A hand lever with a hardened steel cam locks a tilting joint by pulling on a stud. Between the cam and the joint's aluminium body, a seat must take the cam's pressure and its rubbing.

Datum: the floor of a round well in the body.

- The well is 20.5 mm in diameter and 12.1 mm deep.
- The stud runs through its centre. It is 12 mm across at its widest and moves about 1 mm lengthways with each locking.
- With the lever shut, the cam bears 18.9 mm above the floor.
- The cam has a radius of 11 mm, is 20 mm wide and is forked round the stud, with a gap of 8.5 mm.
- Load: 1500 N at each locking, many times a day.
- It can be greased at assembly. Make 24 a year.

A hardened cam rubs here under 1500 N, so the seat should be the softer, bearing partner. Phosphor bronze runs on hard steel without seizing, and aluminium would wear.

The part is a plain ring, turned and bored from bar: 20 mm outside for an easy fit in the 20.5 mm well, 12.2 mm bore so that the stud slides freely, and 18.9 mm long to meet the cam. It stands 6.8 mm out of the body, which keeps the cam off the aluminium.

In the ring itself the load is small: 1500 N on 197 mm² is under 8 MPa. The cam touches along only about 3 mm on each side of the bore, so the face will bed in a little; bronze does that without cracking.

All edges have 0.4 mm chamfers. The ring is nickel plated with its end faces masked, so the cam runs on bare, greased bronze.

The model, in FreeCAD:

```python
"""Cam seat."""

import FreeCAD as App
import Part
from FreeCAD import Vector

LEAD_IN = 0.4
WELL_X = 26
CAM_X = 57
CAM_R = 11
CAM_THROW = 1.1
SEAT_D = 20
SEAT_BORE = 12.2
SEAT_TO = CAM_X - CAM_R - CAM_THROW


def ring(bore, outside, height):
    """A plain ring standing on z = 0."""
    body = Part.makeCylinder(outside / 2, height)
    return body.cut(Part.makeCylinder(bore / 2, height))


seat = ring(SEAT_BORE, SEAT_D, SEAT_TO - WELL_X)
seat = seat.makeChamfer(LEAD_IN, [e for e in seat.Edges if isinstance(e.Curve, Part.Circle)])

result = seat
Part.show(result)
```
